The tray's half of a UQD04 blind-mate coolant coupling needs a body, 40,000 a year, for 6 l/min of water-glycol at 6.9 bar and three times that without bursting. From the tip at z = 0 its outside follows the standard to z = 30, with an 11.07 nose; at z = 38 it seats on an 18 mm face, behind which lie a 15.4 counterbore, 2.6 deep, for a 12 x 2 O-ring, and a 9/16-18 thread that ends 11.5 mm behind the face. Inside slides a valve piston, flush with the tip when shut: a 7.06 head with a 1 mm O-ring on a 5.6 groove floor, 1.9 from the tip, and from z = 8 a 9.36 skirt, which must stop there; a stop sleeve, 9.88 over the knurl at its pressed end, enters from the rear and reaches 19 mm in, to z = 29.

The body is turned from 19 mm hexagon bar in 316 stainless, so the spanner faces from z = 30 to 38 need no milling. Thread and bores are cut in one chucking, and the nose after.

The mouth is 7.2 wide and squeezes the piston's ring by 20%. It is only 3.4 long, so the ring leaves it early in the stroke. A cone at 30° to the axis opens it to 8.5 and leads the ring back in without cutting it. At z = 8 the bore steps out to 9.5, and that step stops the skirt.

The rear face lies at z = 48, which puts the sleeve's end at 29. The last 6 mm are bored 9.8 for a 0.08 press fit.

A 12.2 neck behind the hexagon squeezes the outer O-ring by 20%. The thinnest wall, 0.78 in the nose, sees 2.07 x 4.75 / 0.78 = 13 MPa at three times the pressure.

The part in FreeCAD (millimetres):

```python
"""Plug."""

import math
import FreeCAD as App
import Part
from FreeCAD import Vector

NOSE_D = 11.07
HEX_AF = 19
HEX_Z = (30, 38)
PLUG_END = 48
UQD04 = [(4.7, 0), (NOSE_D / 2, 1.5), (NOSE_D / 2, 16.1), (7.7, 19), (7.7, 21), (5.7, 22), (5.7, 25.2), (7.7, 26.2), (7.7, HEX_Z[0])]
BOSS_THREAD = 14.29
GLAND = (12.2, 15.4, 2.6)
MOUTH_D, MOUTH_L, LEAD_IN, THROAT_D, THROAT_Z = 7.2, 3.4, 30, 8.5, 8  # the valve is open from half its stroke on
VALVE_BORE = 9.5
SEAT_D = 9.8
SEAT_L = 6


def turned(profile):
    """A solid of revolution about z, from (radius, z)."""
    points = [Vector(r, 0, z) for r, z in profile]
    face = Part.Face(Part.makePolygon(points + points[:1]))
    return face.revolve(Vector(0, 0, 0), Vector(0, 0, 1), 360)


GLAND_Z = HEX_Z[1] + GLAND[2]
PLUG_TAIL = [(GLAND[0] / 2, HEX_Z[1]), (GLAND[0] / 2, GLAND_Z), (BOSS_THREAD / 2, GLAND_Z + 0.6), (BOSS_THREAD / 2, PLUG_END - 1), (BOSS_THREAD / 2 - 1, PLUG_END)]
HEX_CHAMFER = [(HEX_AF / 2 - 0.3, HEX_Z[0]), (HEX_AF / 2 + 2, HEX_Z[0] + 1.3)]
VALVE_SEAT = [(THROAT_D / 2, MOUTH_L + (THROAT_D - MOUTH_D) / 2 / math.tan(math.radians(LEAD_IN))), (MOUTH_D / 2, MOUTH_L)]
PLUG_BORE = [(SEAT_D / 2, PLUG_END), (SEAT_D / 2, PLUG_END - SEAT_L), (VALVE_BORE / 2, PLUG_END - SEAT_L), (VALVE_BORE / 2, THROAT_Z), (THROAT_D / 2, THROAT_Z),
             *VALVE_SEAT, (MOUTH_D / 2, 0)]

hex_r = HEX_AF / 2 / math.cos(math.radians(30))
corners = [Vector(hex_r * math.cos(math.radians(60 * i)), hex_r * math.sin(math.radians(60 * i)), HEX_Z[0]) for i in range(6)]
plug = Part.Face(Part.makePolygon(corners + corners[:1])).extrude(Vector(0, 0, HEX_Z[1] - HEX_Z[0]))
plug = plug.common(turned([(0, HEX_Z[0]), *HEX_CHAMFER, (HEX_CHAMFER[1][0], HEX_Z[1]), (0, HEX_Z[1])]))
plug = plug.fuse(turned([(0, 0), *UQD04, (GLAND[0] / 2, HEX_Z[0]), *PLUG_TAIL, (0, PLUG_END)]))
plug = plug.cut(turned([(0, PLUG_END), *PLUG_BORE, (0, 0)])).removeSplitter()

result = plug
Part.show(result)
```
